Needed: the pressure tube round an ROV's electronics, 100 a year, for 200 m of sea water (2 MPa outside, air inside).

Two end plugs close it, with flanges 280 mm apart that bear on your end faces. Each plug's spigot is 106.3 mm across and enters 14 mm. It carries two O-rings of 2.5 mm cord in grooves with a 102.3 mm root, 3.5 to 6.8 and 8.5 to 11.8 mm from the end face. They want about 18% squeeze. Two jacking screws push on each end face at 55.1 mm radius.

A 103 mm plastic ring inside has to slide the whole length. Outside, the tube passes through two mounting rings with 115.9 mm bores. For service a technician slides it off over the wired tray and back on, with greased seals, many times.

Stock 6061-T6 tube of 114.3 × 4.76 mm passes the outer rings with 1.6 mm of play and leaves a raw bore of 104.8 mm for the inner ring. As a long tube it would buckle only at about 11 MPa.

A drawn or extruded bore is not round or smooth enough for seals. So only the ends are bored, to 106.4 mm over 14.5 mm. That takes 0.8 mm a side, enough to clean up any tube, and gives the cord a 2.05 mm gap, 18% of squeeze. The wall left there is 3.95 mm, with a hoop stress of 30 MPa.

The mouth opens by 0.7 mm a side over 2.6 mm, about 15°. That is wider than the O-rings, so they are pressed in and not cut, and it ends before the first groove. A cone leads from each land to the raw bore. The end faces carry the plugs' 18 kN at about 19 MPa. Hard anodising protects tube and lands.

CAD program (build123d, mm):

```python
"""Electronics tube."""

from collections import namedtuple
from build123d import *

PLATE = 12
DECK_Z = 162
Hull = namedtuple("Hull", "d wall land length rod_r flange_d recess y z")
MAIN = Hull(114.3, 4.763, 106.4, 280, 63, 138, 92, 55, DECK_Z + PLATE / 2)
CAP_FLANGE = 6
CAP_L = 20
LEAD_IN, LEAD_IN_L = 0.7, 2.6


def flipped(points, x=-1, y=1):
    return [(x * p[0], y * p[1], *p[2:]) for p in points]


def rounded(points):
    """A polygon whose corners have the radii given with them."""
    with BuildSketch(mode=Mode.PRIVATE) as outline:
        with BuildLine():
            Polyline([p[:2] for p in points], close=True)
        make_face()
        for p in points:
            if len(p) > 2 and p[2]:
                fillet(outline.vertices().sort_by_distance((p[0], p[1], 0))[0], p[2])
    return outline.sketch


def lathe(profile, mode=Mode.ADD):
    """Revolves a closed (radius, z) profile about Z."""
    revolve(Plane.XZ * rounded(profile), Axis.Z, mode=mode)


RIM = 0.5


def tube_land(hull):
    """One end of a tube from its face inward: the lead-in for the O-rings, and the seal land, bored 0.8 a side so that any tube cleans up."""
    end, r, depth = hull.length / 2, hull.land / 2, CAP_L - CAP_FLANGE + 0.5
    return [(r + LEAD_IN, end), (r, end - LEAD_IN_L), (r, end - depth), (hull.d / 2 - hull.wall, end - depth - 2)]


hull = MAIN

half = [(hull.d / 2, hull.length / 2 - RIM), (hull.d / 2 - RIM, hull.length / 2), *tube_land(hull)]
with BuildPart() as tube:
    lathe(half + flipped(half, 1, -1)[::-1])

result = tube.part
```
